A hollow steering spindle turns a flexible shaft that must also slide in and out, because the hose round it stretches. One part at the spindle's foot has to drive the shaft and steady the spindle. Heights are from the foot's end face.

- Spindle: stainless, 16 mm outside. Its foot is bored 13 mm, 14 mm deep, then 9 mm.
- Shaft: 8 mm, its end formed to a 6.5 mm square. It slides about 74 mm, and enters blind from below at assembly.
- Housing: a fixed steel bore of 18.5 mm round the foot, down to a floor 6 mm below the end face.
- Air flows down this bore past the part, and needs clearly more than the 7 mm² of the narrowest passage downstream.
- Torque 3 N m; side load 65 N.
- Greased, damp, turned slowly by hand.
- 200 a year.

The part slides on a steel square and turns in a steel bore, so phosphor bronze suits both. It is turned, milled and broached.

An 11 mm long plug of 13.04 mm is pressed into the spindle. Below it a 3 mm flange of 18.35 mm runs in the 18.5 mm housing and forms the spindle's lower bearing. The flange would nearly block the air, so four flats trim it to 16 mm across. They open about 31 mm² and leave four bearing corners. If one corner takes all 65 N, it sees about 5 MPa.

The through hole is a 6.65 mm square, which gives the shaft 0.15 mm of play to slide. A 6.8 mm pilot hole is drilled first, so the broach cuts only the corners. The mouth is countersunk to 9.6 mm, wider than the 8 mm shaft, so that the square finds its way in unseen. That leaves 12.6 mm of square to carry the torque, and over 8 mm with the shaft fully out.

The part in CadQuery (millimetres):

```python
"""Drive bush."""

import cadquery as cq

BUSH_GRIP = 0.04
TAIL_ROOM_D = 18.5
SPINDLE_FOOT_D = 16
DRIVER_D, DRIVER_L, DRIVER_FLANGE_D, DRIVER_FLANGE_T, DRIVER_SQUARE, DRIVER_PILOT_D, DRIVER_MOUTH_D = 13, 11, TAIL_ROOM_D - 0.15, 3, 6.65, 6.8, 9.6

body_r = (DRIVER_D + BUSH_GRIP) / 2
flange_r = DRIVER_FLANGE_D / 2
pilot_r = DRIVER_PILOT_D / 2
mouth_r = DRIVER_MOUTH_D / 2

DRIVER = [
    (pilot_r, DRIVER_L),
    (body_r - 0.5, DRIVER_L),
    (body_r, DRIVER_L - 0.5),
    (body_r, 0),
    (flange_r, 0),
    (flange_r, -DRIVER_FLANGE_T + 0.4),
    (flange_r - 0.4, -DRIVER_FLANGE_T),
    (mouth_r, -DRIVER_FLANGE_T),
    (pilot_r, -DRIVER_FLANGE_T + mouth_r - pilot_r),
]

bush = (
    cq.Workplane("XZ")
    .polyline(DRIVER)
    .close()
    .revolve(360, (0, 0, 0), (0, 1, 0))
    .intersect(cq.Workplane("XY").box(SPINDLE_FOOT_D, SPINDLE_FOOT_D, 2 * DRIVER_L + 2))
    .cut(cq.Workplane("XY").box(DRIVER_SQUARE, DRIVER_SQUARE, 2 * DRIVER_L + 2))
)

result = bush
```
